Close the top of a slim electrical cabinet, 400 × 80 mm, and tie its frame together there. Measure from the centre of the upper face. Two upright tubes, 40 × 80 mm with 4 mm walls, stand at x = ±180 and end 4 mm below that face. 3 mm panels lie on both long sides, held by M4 screws 12 mm down: at x = 0 and ±180 in front, and at 0, 135 and -180 behind; one more M4 holds the bare tube at +180 behind. A mast brace stands on top with an M6 screw at x = -174, y = 20 and may load it with 300 N. A 6 mm clear guard puts a tongue 7 mm deep into the top, from x = -140 to 144 and y = -6 to 0. Wiring begins 25 mm below the upper face. Yearly need: 200.

Threads in the sides, a groove above and plugs for two tubes all want solid metal, so this is one piece milled from 6061-T6 plate, 20 mm thick. That stays clear of the wiring and gives the brace's M6 screw a thread 20 mm deep, of which it uses 10 mm.

At each end a spigot of 31.6 × 71.6 mm enters the tube with 0.2 mm play a side, and a 0.8 mm chamfer leads it in. A 4 mm lip covers the tube's sawn end. Between spigot and middle body a gap clears the tube's inner wall.

The brace's screw falls inside a spigot, so its load goes straight into the tube below. The M4 side threads lie 12 mm down and end well short of the guard's groove.

That groove is 8 mm deep, 6.6 mm wide and 296 mm long. Its round ends lie 6 mm beyond the guard's tongue, so the tongue's square corners fit.

CAD program (FreeCAD, mm):

```python
"""Cabinet top. Its two spigots enter the posts, and the guard stands in its groove.
z counts from the floor, so the upper face lies at z = 855; x and y count from its centre, with the front toward -y."""

import math
import FreeCAD as App
import Part
from FreeCAD import Vector

NY = Vector(0, -1, 0)
PZ = Vector(0, 0, 1)
NZ = Vector(0, 0, -1)
PITCH = {2.5: 0.45, 3: 0.5, 4: 0.7, 5: 0.8, 6: 1, 8: 1.25, 10: 1.5}
TAP_DRILL = {2.5: 2.05, 3: 2.5, 4: 3.3, 5: 4.2, 6: 5, 8: 6.8, 10: 8.5}
PLUG_PLAY = 0.2
PLUG_LEAD_IN = 0.8
TUBE_W, TUBE_T, WALL = 80, 40, 4
HALF = 200
PLATFORM_Z = (100, 180)
BEAM_X = HALF - TUBE_T / 2
CABINET_Z, TOP_T, TOP_LIP, TOP_HALF = (PLATFORM_Z[1], 855), 20, 4, 156
PANEL_T = 3
PANEL_SCREW_Z = (230, 435, 638, 843)
FOOT_L = 170
SECTION_L = 700
SECTIONS = 3
JOINT_Z = [PLATFORM_Z[1] + FOOT_L + k * SECTION_L for k in range(SECTIONS + 1)]
BRACE_HOLE_IN = 18
BRACE_ANGLE = 22
BRACE_PIN = (176, 20, JOINT_Z[2] - BRACE_HOLE_IN)
BRACE_L = (BRACE_PIN[2] - CABINET_Z[1]) / math.cos(math.radians(BRACE_ANGLE))
BRACE_FOOT_X, BRACE_FOOT_H = BRACE_PIN[0] - BRACE_L * math.sin(math.radians(BRACE_ANGLE)), 20
GUARD_T = 6
GUARD_TONGUE, GUARD_GROOVE_DEPTH = (-140, 144), 8


def about(middle, size):
    return middle - size / 2, middle + size / 2


def block(x, y, z):
    """A box between three spans."""
    return Part.makeBox(x[1] - x[0], y[1] - y[0], z[1] - z[0], Vector(x[0], y[0], z[0]))


def spigot(x, size, z, radius):
    """A block with round upright corners and a lead-in around its lower end."""
    body = block(about(x, size[0]), about(0, size[1]), z)
    middle = sum(z) / 2
    body = body.makeFillet(radius, [e for e in body.Edges if abs(e.CenterOfMass.z - middle) < 0.01])
    return body.makeChamfer(PLUG_LEAD_IN, [e for e in body.Edges if e.CenterOfMass.z < z[0] + 0.01])


def slot(z, centre, size):
    """A slot along x, with round ends."""
    r = size[1] / 2
    x0, x1 = about(centre[0], size[0] - size[1])
    y0, y1 = about(centre[1], size[1])
    outline = Part.Wire([
        Part.LineSegment(Vector(x0, y0, z[0]), Vector(x1, y0, z[0])).toShape(),
        Part.Arc(Vector(x1, y0, z[0]), Vector(x1 + r, centre[1], z[0]), Vector(x1, y1, z[0])).toShape(),
        Part.LineSegment(Vector(x1, y1, z[0]), Vector(x0, y1, z[0])).toShape(),
        Part.Arc(Vector(x0, y1, z[0]), Vector(x0 - r, centre[1], z[0]), Vector(x0, y0, z[0])).toShape(),
    ])
    return Part.Face(outline).extrude(PZ * (z[1] - z[0]))


class Screws:
    """A pattern of like screws. grip: what they clamp; through: the tapped wall, if the hole passes it."""

    def __init__(self, d, length, way, heads, grip, through=0):
        self.d = d
        self.length = length
        self.way = way
        self.heads = heads
        self.grip = grip
        self.through = through


def tap(part, screws):
    """Tapped holes: through a wall, or blind with two spare pitches and the tap drill three beyond."""
    thread = screws.through or screws.length - screws.grip + 2 * PITCH[screws.d]
    for head in screws.heads:
        start = Vector(*head) + screws.way * screws.grip
        part = part.cut(Part.makeCylinder(screws.d / 2, thread, start, screws.way))
        if not screws.through:
            part = part.cut(Part.makeCylinder(TAP_DRILL[screws.d] / 2, thread + 3 * PITCH[screws.d], start, screws.way))
    return part


FACE = TUBE_W / 2
PANEL_TOP_SCREWS = {s: Screws(4, 12, Vector(0, -s, 0), [(x, s * (FACE + PANEL_T), PANEL_SCREW_Z[-1]) for x in ((0,) if s < 0 else (0, 135))], PANEL_T) for s in (-1, 1)}
PANEL_CORNER_SCREWS = {s: Screws(4, 16, Vector(0, -s, 0), [(x, s * (FACE + PANEL_T), PANEL_SCREW_Z[-1]) for x in ((-BEAM_X, BEAM_X) if s < 0 else (-BEAM_X,))], PANEL_T + WALL + PLUG_PLAY) for s in (-1, 1)}
TOP_SCREW = Screws(4, 12, NY, [(BEAM_X, FACE, PANEL_SCREW_Z[-1])], WALL + PLUG_PLAY)
BRACE_FOOT_SCREW = Screws(6, 30, NZ, [(BRACE_FOOT_X + 4, BRACE_PIN[1], CABINET_Z[1] + BRACE_FOOT_H)], BRACE_FOOT_H, TOP_T)

z, play = (CABINET_Z[1] - TOP_T, CABINET_Z[1]), 2 * (WALL + PLUG_PLAY)
top = block((-HALF, HALF), about(0, TUBE_W), (z[1] - TOP_LIP, z[1]))
top = top.fuse(block((-TOP_HALF + 1, TOP_HALF - 1), about(0, TUBE_W), z))
for x in (-BEAM_X, BEAM_X):
    top = top.fuse(spigot(x, (TUBE_T - play, TUBE_W - play), z, 2))
top = top.removeSplitter()
top = top.cut(slot((z[1] - GUARD_GROOVE_DEPTH, z[1]), (sum(GUARD_TONGUE) / 2, -GUARD_T / 2), (GUARD_TONGUE[1] - GUARD_TONGUE[0] + 12, GUARD_T + 0.6)))
for screws in (*PANEL_TOP_SCREWS.values(), *PANEL_CORNER_SCREWS.values(), TOP_SCREW, BRACE_FOOT_SCREW):
    top = tap(top, screws)

result = top
Part.show(result)
```
